A servo motor drives a robot's reducer through this gear, which has no bearing of its own. Measured from the motor's face, the shaft is 22 mm across from a 25 mm shoulder at 6 mm to its end at 38, with a 6 mm key and an M6 thread in its end; an oil seal for a 50 mm track sits 7 to 16.5 mm out; and two wheels of module 1.25, on opposite sides, mesh between 62 and 74 mm. One size must serve wheels of 60 teeth at 48.75 mm centres and of 46 teeth at 40 mm. It runs in grease at up to 4,500 rpm with 12.7 N m, in peaks 28, and we use 3,600 a year.

Both centre distances give the same pinion: 2 x 48.75 / 1.25 - 60 = 18 teeth, and 2 x 40 / 1.25 - 46 = 18. One gear therefore serves all places. The wheels stand opposite each other, so their side forces cancel and the motor's bearings are enough.

It is turned and hobbed from 16MnCr5, then carburised for hard teeth and a hard seal track, and ground on hub and bore. The track runs at π x 0.05 x 4,500 / 60 = 11.8 m/s. The gear goes in through the seal pinion first, and a sharp front edge on the hub could cut the lip. That edge is therefore rounded to 1 mm and polished.

The teeth are 16 wide, 2 more than the wheels at each end. Behind them the neck is 19, just under the root circle of 19.4, and a cone leads up to the 50 mm hub, so the hob can run out. At 28 N m the neck sees about 21 N/mm².

The keyway is blind, so its tool must run out into a groove behind it. The keyway's corners reach √(13.8² + 3²) = 14.12 mm from the axis, 0.12 beyond a groove 28 mm across. The groove is therefore turned to 29 mm, and clears them by 0.38. A long M6 screw through the pinion holds the gear on the shaft.

The model, in CadQuery:

```python
"""Input gear. The motor's face lies at z = -88, and z points away from the motor."""

from math import acos, cos, degrees, pi, radians, sin, tan
import cadquery as cq


def polar(r, angle):
    return r * cos(radians(angle)), r * sin(radians(angle))


def flank(module, teeth, backlash, angle=20, addendum=1, dedendum=1.25):
    """An involute flank from root to tip, as (radius, half the tooth's angle)."""
    pitch, involute = module * teeth / 2, lambda a: tan(a) - a
    base, root, tip = pitch * cos(radians(angle)), pitch - dedendum * module, pitch + addendum * module
    half = (pi * module / 2 - backlash) / (2 * pitch) + involute(radians(angle))
    points = [(r, half - involute(acos(base / r))) for r in (base + (tip - base) * f for f in (0, 0.45, 1))]
    return [(root, points[0][1])] + points


def spur(module, teeth, backlash, z):
    """The outline of a spur gear at a height z, with a tooth on +x."""
    points = flank(module, teeth, backlash)
    outline = cq.Workplane("XY", origin=(0, 0, z))
    for k in range(teeth):
        rise, fall = ([polar(r, 360 * k / teeth + way * degrees(a)) for r, a in points] for way in (-1, 1))
        outline = outline.lineTo(*rise[0]) if k else outline.moveTo(*rise[0])
        outline = (
            outline.lineTo(*rise[1])
            .threePointArc(rise[2], rise[3])
            .lineTo(*fall[3])
            .threePointArc(fall[2], fall[1])
            .lineTo(*fall[0])
        )
    return outline.close()


def cylinder(diameter, z0, z1):
    return cq.Workplane("XY", origin=(0, 0, z0)).circle(diameter / 2).extrude(z1 - z0)


SHAFT = 22
KEY_WIDTH, KEY_WAY = 6, 13.8  # DIN 6885: the key's width, how far its way in the hub reaches from the axis
MODULE, PINION, BACKLASH = 1.25, 18, 0.12
PINION_Z = (-28, -12)
INPUT_HUB = 50
INPUT_KEYWAY = (-82, -54)
INPUT_NECK = (19, -44, PINION_Z[0])
KEYWAY_RELIEF = (29, INPUT_KEYWAY[1], INPUT_KEYWAY[1] + 3)  # the blind keyway's tool runs out into this groove, which clears the keyway's corners
INPUT_GEAR = [(0, -82), (INPUT_HUB, -82), (INPUT_HUB, -51), (26, INPUT_NECK[1]), INPUT_NECK[:2], INPUT_NECK[::2], (0, PINION_Z[0])]


def make_input_gear():
    # The hub's front edge is rounded and polished, since it goes in through the seal's lip
    hub = (
        cq.Workplane("XZ")
        .polyline([(d / 2, z) for d, z in INPUT_GEAR])
        .close()
        .revolve(360, (0, 0, 0), (0, 1, 0))
        .edges("%CIRCLE")
        .filter(lambda e: abs(e.Center().z + 51) < 0.01)
        .fillet(1)
        .faces("<Z")
        .edges()
        .chamfer(1)
    )
    pinion = spur(MODULE, PINION, BACKLASH, PINION_Z[0]).extrude(PINION_Z[1] - PINION_Z[0])
    keyway = cq.Workplane("XY", origin=(0, 0, INPUT_KEYWAY[0])).box(
        KEY_WAY, KEY_WIDTH, INPUT_KEYWAY[1] - INPUT_KEYWAY[0], centered=(False, True, False)
    )
    return (
        hub.union(pinion)
        .cut(cylinder(SHAFT, -82, -49))
        .cut(cylinder(6.6, -50, PINION_Z[1]))
        .faces("<Z")
        .edges(cq.selectors.RadiusNthSelector(0))
        .chamfer(0.5)
        .cut(cylinder(*KEYWAY_RELIEF))
        .cut(keyway)
    )


result = make_input_gear()
```
